A transformer's core and coils, some 650 kg, are lowered by crane into a steel tank and come to rest on two flat feet. The fitter can't see the feet as they land. Locators on the tank's floor must catch them and hold their place.

- Each foot is 20 mm thick and lies directly on the floor. It has a 25 mm hole near each end, opened out underneath to 35 mm at the floor.
- One locator serves each hole, four in a tank.
- A foot may arrive 7 mm off in any direction, and must be led into place.
- The locator stops sideways movement only: the weight rests on the feet.
- It stays in mineral oil for the life of the unit, on a floor of 5 mm mild steel.
- 1,200 a year.

What matters here is catching a heavy load that hangs slightly out of place. The pin is 35 mm long, and its top 13 mm taper from 20 to 10 mm across. In a 25 mm hole that point still enters when the foot is (25 − 10) / 2 = 7.5 mm off, and the taper then pushes it over.

Below the taper the pin is a plain 20 mm for 22 mm. That is 2 mm more than the foot's thickness, so the straight part of the foot's hole is held over its full length. The 2.5 mm of play all round lets two feet and four pins go together without close tolerances.

It is S235, like the floor, and is welded on round its base. The widening under the foot's hole leaves room for that weld. Bright bar already has the right diameter, so the lathe only turns the point and parts it off.

CAD program (CadQuery, mm):

```python
"""Floor pin."""

import cadquery as cq

FOOT_PIN_D = 20
FOOT_PIN_L = 35
FOOT_PIN_LEAD = 13

# The outline of a round piece, as (radius, z)
half_section = [
    (0, 0),
    (FOOT_PIN_D / 2, 0),
    (FOOT_PIN_D / 2, FOOT_PIN_L - FOOT_PIN_LEAD),
    (FOOT_PIN_D / 4, FOOT_PIN_L),
    (0, FOOT_PIN_L),
]

pin = cq.Workplane("XZ").polyline(half_section).close().revolve(360, (0, 0, 0), (0, 1, 0))

result = pin
```
